A rocker that lifts one pallet fork turns through 56° on this pin, and presses on it with 26.4 kN at full load. Measured from the fork's centre plane, the fork supports the pin in 20 mm reamed bores from 67 to 85 mm on both sides. The rocker's hub lies between them and runs on two lined bushes, 20 mm in bore and 30 mm long, whose outer ends are at 66 mm. The fork's outer faces are at 85 mm and slide past pallet blocks, so nothing may stand out there. An M5 set screw comes from below at 73 mm on each side. The pin must neither turn nor walk. It works indoors near the floor, with dust, and 400 are needed each year.

Heads or clips would stand out of the fork and catch on a pallet, so the pin is a plain cylinder, 169 mm long, with each end 0.5 mm inside the fork's face. Two dimples, 5.5 mm wide and 1.5 mm deep, take the set screws and hold it both ways.

Shear is low, 13.2 kN / 314 mm² = 42 MPa. Bending decides. From the middle of a bush to the middle of its support is 25 mm, which gives 330 N m and about 420 MPa in a 20 mm pin. Hardened shaft steel yields at about 600 MPa, so it holds with a factor of 1.4; mild steel would bend.

The hard, ground surface also suits the lined bushes, which bear 22 MPa. The pin is ground centreless to 19.96 mm, for 0.04 mm of play. Its ends are turned with 1 mm chamfers, so it starts easily in the four bores.

The part in FreeCAD (millimetres):

```python
"""Rocker pin. Ends inside the fork's flanks, so that no pallet catches on it."""

import FreeCAD as App
import Part
from FreeCAD import Vector

SIDES = (-1, 1)
UP = Vector(0, 0, 1)
BACK = Vector(0, 1, 0)

PIN_D = 20
PIN_PLAY = 0.04
FORK_W = 170
FORK_T = 6
BOSS_L = 12
DIMPLE_D = 5.5
DIMPLE_DEPTH = 1.5
BOSS_X = FORK_W / 2 - FORK_T - BOSS_L / 2
end = FORK_W / 2 - 0.5
dimple = BOSS_X

r = (PIN_D - PIN_PLAY) / 2
pin = Part.makeCylinder(r, 2 * end, Vector(0, 0, -end), UP)
pin = pin.makeChamfer(1, [e for e in pin.Edges if isinstance(e.Curve, Part.Circle)])

# The cutters stand 1 mm proud of the pin
dimples = [
    Part.makeCylinder(DIMPLE_D / 2, DIMPLE_DEPTH + 1, Vector(0, r - DIMPLE_DEPTH, s * dimple), BACK)
    for s in SIDES
]
pin = pin.cut(dimples)

result = pin
Part.show(result)
```
